Each steered wheel of our rover swings on two short pins, one above the hub and one below. Design that pin; eight are needed a year.

Heights count outward from the flat on the knuckle. The knuckle has a 10 mm bored seat, 4 mm deep, and an M5 thread right through the 6.5 mm of metal below the seat. A spacer ring stands on the flat up to 3 mm. On it sits a sealed ball bearing, 10 × 22 × 6 mm, whose inner ring is 13.8 mm across. The fork's 22 mm bore holds the bearing and stays open outward.

The pin must hold the inner ring down on the spacer, and sand should not lie on the bearing's seal. The worst load is 1.3 kN sideways at the bearing, with 0.9 kN along the pin. It must come out from outside with a hand tool.

At 10 mm diameter the pin has to be strong, because a screw runs through it. I turn it from quenched and tempered 42CrMo4 and nickel-plate it against rust.

The journal enters the seat by 3.7 mm, 0.3 mm short of the bottom, so the screw's pull goes into the bearing and spacer. The seat takes the side load. A 13.5 mm shoulder at 9 mm presses only on the inner ring.

With a 5.5 mm hole the section modulus is 89 mm³. The load acts 6 mm above the flat: 7,800 N mm / 89 mm³ = 87 MPa, far below this steel's yield.

The head is 20 mm across and covers most of the fork's 22 mm bore, which keeps the bulk of the sand off the bearing. A 1 mm gap stays open all round, though, and at the upper pin fine sand can fall through it and creep onto the seal. So I fill the 1 mm space between head and bearing with water-resistant lithium grease, about 0.25 ml, laid on the seal and outer ring just before the pin goes in. Sand that falls through the gap sticks in the grease and stays off the seal. Whenever the pin has been out, the old grease is wiped away and the space packed afresh. The head ends at 22 mm, and a 10 mm counterbore, 7 mm deep, sinks the M5 screw's head.

The model, in CadQuery:

```python
"""Kingpin. It stands in a bored seat of the knuckle; its screw clamps inner ring and spacer against the knuckle's flat."""

import cadquery as cq

CLEARANCE = {2: 2.4, 2.5: 2.9, 3: 3.4, 4: 4.5, 5: 5.5, 6: 6.6, 8: 9}  # ISO 273 medium
NIP = 0.3  # a cover that clamps a bearing stays this far off its housing
KING_BEARING_BORE, KING_BEARING_WIDTH = 10, 6  # 6900, sealed ball bearing to ISO 15
KNUCKLE_FLAT = 31
KING_SEAT_Y = 34
KINGPIN_HEAD_D, KINGPIN_H = 20, 22  # the 1 mm between head and bearing is packed with grease against sand
KINGPIN_SEAT = 4
KINGPIN_GRIP = 15
KING_SHOULDER_D = 13.5

journal, top = KING_BEARING_BORE / 2, KING_SEAT_Y + KING_BEARING_WIDTH - KNUCKLE_FLAT
end, shoulder = NIP - KINGPIN_SEAT, KING_SHOULDER_D / 2

pin = (
    cq.Workplane("XZ")
    .polyline([(0, end), (journal, end), (journal, top), (shoulder, top), (shoulder, top + 1), (KINGPIN_HEAD_D / 2, top + 1),
               (KINGPIN_HEAD_D / 2, KINGPIN_H), (0, KINGPIN_H)])
    .close()
    .revolve(360, (0, 0, 0), (0, 1, 0))
    .faces("<Z").edges().chamfer(0.3)
    .faces(">Z").edges().chamfer(1)
    .faces(">Z").workplane(origin=(0, 0, KINGPIN_H))
    .cboreHole(CLEARANCE[5], 10, KINGPIN_H - KINGPIN_GRIP)
)

result = pin
```
